Below the grille of a truck that turns into a robot sits the bumper, which is also the robot's waist. It must be held by a screw that is there already, and must not turn on it. Millimetres; x runs rearward from the front axle, y across from the centre, z up from the floor.

- Torso behind: flat face at x −26. Two ribs stand out of it to x −28.4, at z 12.3–13.8 and 18.0–19.5, reaching y ±16.8.
- Screw: 6.5 diameter, along x at y 0, z 32.4. Round it, the torso's nut ends at x −28.7 and the cab's seat at x −30.3; whatever lies between them is clamped.
- The cab's nose starts at z 22, with a slot 16.6 wide for access.
- The robot's fists begin at y ±20.8.
- It takes knocks, but no part of the truck's weight. 60,000 a year.

The screw is more than 10 mm above the room for a bumper, so the piece is a hollow bumper with a tab that rises behind the cab's nose. The tab is 1.6 mm thick, to fill the gap between nut and seat, and 16 mm wide, to pass the slot with 0.3 mm each side. A 7 mm hole lets the screw through.

One screw alone would let the bumper swing. Its hollow therefore fits over the torso's two ribs with about 0.2 mm above and below, and they take any twist.

It is moulded in ABS with 1.8 mm walls, in a straight mould drawn along x. The core forms the hollow and the back of the tab, which is why the bumper's top is open behind the tab. Two pads stand 1.2 mm out of the front.

CAD program (FreeCAD, mm):

```python
"""Waist."""

import math
import FreeCAD as App
import Part
from FreeCAD import Vector

WALL = 1.8
DRAFT = 1.0  # degrees
COVE = 0.6  # rounds the floor of a hollow
THREAD_BORE = 7.0
GRILLE_Z = 32.4
TAB_FRONT, TAB_BACK, TAB_HALF, TAB_TOP = -30.3, -28.7, 8.0, 39.0
BUMPER, BUMPER_FRONT = [(-19.2, 10.3, 1.6), (19.2, 10.3, 1.6), (19.2, 21.5, 1.6), (-19.2, 21.5, 1.6)], -33.9
BUMPER_PAD, BUMPER_PAD_FRONT = [(10.3, 11.8), (18.0, 11.8), (18.0, 19.8), (10.3, 19.8)], -35.1
BUMPER_STRIPS = [(12.2, 15.6), (16.0, 19.6)]
CORE_FRONT = -26.0


def taper(depth, degrees):
    return depth * math.tan(math.radians(degrees))


def rect(y0, y1, z0, z1):
    return [(y0, z0), (y1, z0), (y1, z1), (y0, z1)]


def outline(corners, x, inset=0):
    """The wire through the corners of a rectangle at x, its sides moved in by inset and its corners rounded."""
    points = [Vector(x, c[0], c[1]) for c in corners]
    runs = []
    for k, corner in enumerate(corners):
        come = (points[k] - points[k - 1]).normalize()
        go = (points[(k + 1) % len(points)] - points[k]).normalize()
        inward = go - come
        tip = points[k] + inward * inset
        radius = corner[2] - inset if len(corner) > 2 else 0
        if radius > 0:
            runs.append([tip - come * radius, tip + inward * (radius * (1 - math.sqrt(0.5))), tip + go * radius])
        else:
            runs.append([tip])
    edges = []
    for before, run in zip(runs[-1:] + runs, runs):
        edges.append(Part.LineSegment(before[-1], run[0]).toShape())
        if len(run) > 1:
            edges.append(Part.Arc(*run).toShape())
    return Part.Wire(edges)


def prism(corners, start, end, slope=DRAFT, inset=0, bevel=0, edge=0):
    """An outline extruded along x from start to end, narrowing by its draft, with the far edges bevelled or rounded."""
    far_inset = inset + taper(abs(end - start), slope)
    solid = Part.makeLoft([outline(corners, start, inset), outline(corners, end, far_inset)], True, True)
    far = [e for e in solid.Edges if all(abs(v.X - end) < 1e-5 for v in e.Vertexes)]
    if bevel:
        solid = solid.makeChamfer(bevel, far)
    if edge:
        solid = solid.makeFillet(edge, far)
    return solid


def both(solid):
    return [solid, solid.mirror(Vector(0, 0, 0), Vector(0, 1, 0))]


def waist_rooms():
    """The hollow of the bumper, and the gap in its top behind the tab"""
    return [prism(BUMPER, CORE_FRONT, BUMPER_FRONT + WALL, inset=WALL, edge=COVE),
            prism(rect(-TAB_HALF - 1, TAB_HALF + 1, 18, 23), CORE_FRONT, TAB_BACK)]


waist = prism(BUMPER, CORE_FRONT, BUMPER_FRONT, edge=0.8)
pads = both(prism(BUMPER_PAD, BUMPER_FRONT + 0.5, BUMPER_PAD_FRONT, 4, bevel=0.5))
for foot, top in BUMPER_STRIPS:
    pads += both(prism(rect(18, 19.5, foot, top), CORE_FRONT, BUMPER_FRONT + 1.9))

# The grille screw passes through this tab
tab = prism([(-TAB_HALF, 20), (TAB_HALF, 20), (TAB_HALF, TAB_TOP, 5), (-TAB_HALF, TAB_TOP, 5)], TAB_BACK, TAB_FRONT)
tab = tab.cut(Part.makeCylinder(THREAD_BORE / 2, TAB_BACK - TAB_FRONT, Vector(TAB_FRONT, 0, GRILLE_Z), Vector(1, 0, 0)))

waist = waist.multiFuse(pads + [tab]).removeSplitter()
for room in waist_rooms():
    waist = waist.cut(room)

result = waist.removeSplitter()
Part.show(result)
```
